Two slotted photo sensors tell a wafer tool whether its gate is open or shut, and this flag, on the end of a moving shaft, breaks their beams. The shaft's axis runs from 144 mm (open) to 80 mm (shut) from the drive's flange, and the beams stand at 128.4 and 64.6 mm; the shut beam is to break 1.1 mm before the end, with some adjustment from outside after assembly. Outward from the shaft's end, which has two M2.5 threads 4.8 mm apart and 2 mm above its axis, a channel 22 mm high is 4 mm deep, the plate's outer face lies at 17.5 mm and the sensors' forks, with a 5.2 mm gap, end at 23.9 mm; the plate's slot is 4 mm high, centred 2.5 mm above the axis, and runs from 58.2 to 134.2 mm. It carries no load, and 400 are made yearly.

The flag must reach from the shaft's end through a narrow slot and cover a beam at both ends of the stroke. It carries nothing, so I laser cut it from 0.91 mm 304 sheet and bend it once.

The blade is 6 mm wide and lies 10.5 to 16.5 mm ahead of the shaft's axis. When shut, its front edge stands at 80 - 16.5 = 63.5 mm, 1.1 mm past the beam. When open it covers 127.5 to 133.5 mm, so the other beam is broken too, and 0.7 mm is left to the end of the slot. The price is that the open signal comes 5.1 mm early.

The blade is 23.5 mm long, which puts its tip 6 mm outside the plate and just within the forks. It runs 1.5 mm clear of the slot's upper and lower edges.

Both screws pass through one slot, 8.7 x 2.7 mm, which allows at least 0.6 mm of setting either way. A key reaches them through the plate's slot. The base is cut away beside the bend, so that the bend does not distort it.

The model, in OpenSCAD:

```openscad
// Flag. Its base lies on the shaft's end, and its blade reaches through the plate's slot.

$fn = 96;
eps = 0.01;

CLEAR = 2.7;  // hole for an M2.5 screw
PIVOT_SHUT = 20;  // the pivot's seat
ARM = 60;  // from there to the cam rollers
ROLLER_W = 15;
PLATE_T = 20;
PLATE_Y = 65;
SLOT_Z = 2.5;
SENSOR_X = [55, 138];
SENSOR_FORK = 11.8;
SENSOR_BEAM = SENSOR_FORK - 2.2;  // from its screws
RAIL_T = 15;
ARM_OUT = PLATE_Y - RAIL_T - 0.2;
E_GROOVE_W = 1.25;
PIN_NOSE = 1.4;
E_CLIP_Y = ARM_OUT + ROLLER_W + 0.05;
PIN_END = E_CLIP_Y + E_GROOVE_W + PIN_NOSE;
FLAG_T = 0.91;
FLAG_W = 6;
FLAG_R = 1;
FLAG_TRIP = 1.1;
FLAG_L = PLATE_Y + PLATE_T + 6 - PIN_END;
FLAG_X = SENSOR_X[0] + SENSOR_BEAM - FLAG_TRIP + FLAG_W / 2 - PIVOT_SHUT - ARM;
FLAG_BASE = 13;
FLAG_LOW = -4;
FLAG_ARM = 0.5;
FLAG_HIGH = 6.5;
FLAG_SCREW = [2.4, 2];
FLAG_SLOT = 8.7;

top = SLOT_Z + FLAG_T / 2;

function xy(c) = [c[0], c[1]];
function unit(v) = v / norm(v);

// Points of a right-angled corner p of radius r; a and b point to its neighbours.
function corner(p, r, a, b) =
    r == 0 ? [p] : [for (i = [0 : $fn / 4])
        let (t = 360 * i / $fn)
        p + r * (a * (1 - sin(t)) + b * (1 - cos(t)))];

// Corners are [x, y, radius].
module rounded_polygon(corners) {
    n = len(corners);
    polygon([for (i = [0 : n - 1])
        let (p = xy(corners[i]),
             a = unit(xy(corners[(i + n - 1) % n]) - p),
             b = unit(xy(corners[(i + 1) % n]) - p))
        each corner(p, corners[i][2], a, b)]);
}

// Corners [x, z, radius] of the flag's base, from the blade's front edge round to its rear edge.
function flag_base() =
    let (front = FLAG_X - FLAG_W / 2, half = FLAG_BASE / 2)
    [[front, FLAG_ARM, 0], [front, FLAG_LOW, FLAG_R], [half, FLAG_LOW, FLAG_R], [half, FLAG_HIGH, FLAG_R],
     [-half, FLAG_HIGH, FLAG_R], [-half, FLAG_ARM, FLAG_R], [front + FLAG_W, FLAG_ARM, 0]];

module slot(length, width) {
    hull()
        for (s = [-1, 1])
            translate([s * (length - width) / 2, 0])
                circle(d = width);
}

module base() {
    rotate([90, 0, 0])
        linear_extrude(FLAG_T)
            difference() {
                rounded_polygon(flag_base());
                translate([0, FLAG_SCREW[1]])
                    slot(FLAG_SLOT, CLEAR);
            }
}

// The blade, with its bend; its foot sinks into the base by eps.
module side() {
    translate([FLAG_X - FLAG_W / 2, 0, 0])
        rotate([90, 0, 90])
            linear_extrude(FLAG_W)
                rounded_polygon([
                    [0, FLAG_ARM - eps, 0],
                    [0, top, 2 * FLAG_T],
                    [-FLAG_L, top, 0],
                    [-FLAG_L, top - FLAG_T, 0],
                    [-FLAG_T, top - FLAG_T, FLAG_T],
                    [-FLAG_T, FLAG_ARM - eps, 0]
                ]);
}

module flag() {
    union() {
        base();
        side();
    }
}

flag();
```
